- Body of a roller that guides 245 turns of saw wire. Three a saw, 90 a year, plus spares.
- It carries a cast polyurethane coat, 5 mm thick, 145 mm outside and 290 mm long, which is grooved on it.
- Two steel cones, one from each end, hold and drive it. Both taper from 70 mm by 0.4 mm a millimetre, the front one over 34 mm and the rear one over 38.5 mm. One M16 bolt through the middle draws them together.
- The cones' large ends are 300 mm apart. Beyond them stand shoulders of 98 mm, 2 mm away in front and 3 mm behind. They must not touch the roller.
- At a change the roller slides off forward over a pilot of 54.6 mm, which reaches past its middle.
- The wires pull 12.7 kN sideways, spread over 245 mm.
- It turns at 1320 rpm, both ways, in slurry of oil and silicon carbide.

The wires must stay parallel, so the core has to run true and hardly bend. It is turned from hollow bar of C45, 135 mm outside with a 55 mm bore. With its wall of 40 mm it gives by only about 0.002 mm between its ends under 12.7 kN: 0.0013 mm in bending (5 F L³ / 384 E I, with L = 300 mm) and 0.0007 mm in shear, which counts in so short a core.

The bore opens at each end to 70 mm over 37.5 mm. That seats the whole front cone, and all but the last 1 mm of the rear one. The core is 300 mm long and clears both shoulders, and the cones alone centre it. Both tapers are ground.

The bore leaves 0.4 mm on the pilot, enough to slide freely at a change and still carry the roller.

The core is nickel-plated, and balanced for 1320 rpm. The outside is a plain cylinder, 5 mm longer than the coat at each end.

CAD program (CadQuery, mm):

```python
"""Roller core."""

import cadquery as cq

ROLLER_D = 145
COAT = 5
ROLLER_X = (-500, -200)
TAPER_BIG = 70
TAPER_SMALL = 56
TAPER_L = 35
CORE_BORE = 55


def taper_reach(d):
    """How far from its large end a roller's taper has that diameter."""
    return TAPER_L * (TAPER_BIG - d) / (TAPER_BIG - TAPER_SMALL)


front, back = ROLLER_X
core = (
    cq.Workplane("XY", origin=(0, 0, front))
    .circle(ROLLER_D / 2 - COAT)
    .extrude(back - front)
    .faces("|Z")
    .edges()
    .chamfer(1)
)

reach = taper_reach(CORE_BORE)
bore = (
    cq.Workplane("XZ")
    .polyline(
        [
            (0, front),
            (TAPER_BIG / 2, front),
            (CORE_BORE / 2, front + reach),
            (CORE_BORE / 2, back - reach),
            (TAPER_BIG / 2, back),
            (0, back),
        ]
    )
    .close()
    .revolve(360, (0, 0), (0, 1))
)

result = core.cut(bore)
```
